The drive sprocket of a rubber-tracked mower has a 54 mm hub with an end bolt that turns in reach of branches and hands. A guard is wanted over it. It mounts on the flat outer face of the track frame, which has two 9 mm holes 50 mm apart on a level line; the point midway between them is the datum. The sprocket's axis lies 165 mm above the datum and 25 mm behind it, and the end bolt stops 12 mm short of the mounting face's plane. Beside the mounting face the track passes round the axis at a radius of 87 mm, and it must not be touched. Allow for a push of 100 N at the axis, and for packed mud. There is one guard a side, so 1,000 a year.

The end bolt already lies 12 mm behind the mounting plane, so a flat plate clears it without a bend or spacer. I cut it by laser from 3.04 mm S235.

Its head is a disc of 50 mm radius about the sprocket's axis. That covers the 54 mm hub with a wide margin and stays 37 mm inside the track. It shields the hub from a passing branch or hand, but it doesn't stop fingers that reach in: they pass the 37 mm gap and the open sides below, and the sprocket turns 40 mm behind the plate. A wider disc would still leave those sides open, so the disc carries a warning sign to stop the mower and take out its key before reaching in. The sign is a bought outdoor label, 70 mm wide and 50 mm high, stuck on the middle of the disc after painting. Its corners lie 43 mm from the axis, 7 mm inside the disc's edge. The same flat plate serves both sides of the mower, so the label goes on whichever face looks outward. Straight sides run down to a foot 90 mm wide, with two 9 mm holes 50 mm apart.

A 100 N push at the axis bends the plate about its bolts. Across the holes the section modulus is 111 mm³, so 16.5 N·m gives 149 MPa, below S235's yield. The head moves in by less than 5 mm, so it doesn't reach the bolt. A 28 mm round window in the stem lightens it.

The model, in CadQuery:

```python
"""Sprocket guard, drawn lying flat: x runs to the rear and y up. The origin lies between its two bolts."""

import math
import cadquery as cq

SHEET = 3.04
CLEAR = {3: 3.4, 4: 4.5, 5: 5.5, 6: 6.6, 8: 9, 10: 11}  # clearance holes
SPROCKET_Y = 210
SPROCKET_Z = 285
GUARD_Y, GUARD_Z, GUARD_PITCH, GUARD_R, GUARD_WINDOW = 185, 120, 50, 50, 28


def rim(wheel, angle):
    """The point on a wheel (x, y, radius) at an angle in degrees."""
    x, y, r = wheel
    return x + r * math.cos(math.radians(angle)), y + r * math.sin(math.radians(angle))


def outline(*wheels):
    """The outline of a plate round its bosses (x, y, radius), listed anticlockwise."""
    pairs = list(zip(wheels, wheels[1:] + wheels[:1]))
    leaves = [math.degrees(math.atan2(b[1] - a[1], b[0] - a[0]) - math.acos((a[2] - b[2]) / math.dist(a[:2], b[:2]))) for a, b in pairs]
    line = cq.Workplane("XY").moveTo(*rim(wheels[0], leaves[-1]))
    for (a, b), comes, goes in zip(pairs, leaves[-1:] + leaves, leaves):
        middle = comes + ((goes - comes) % 360) / 2
        line = line.threePointArc(rim(a, middle), rim(a, goes)).lineTo(*rim(b, goes))
    return line.close()


high, foot = SPROCKET_Z - GUARD_Z, GUARD_PITCH / 2 + 12
guard = (
    outline((-foot, -8, 8), (foot, -8, 8), (SPROCKET_Y - GUARD_Y, high, GUARD_R))
    .rarray(GUARD_PITCH, 1, 2, 1)
    .circle(CLEAR[8] / 2)
    .moveTo(9, 58)
    .circle(GUARD_WINDOW / 2)
    .extrude(SHEET)  # the warning label, 70 x 50 on the disc's outer face, is left off
)

result = guard
```
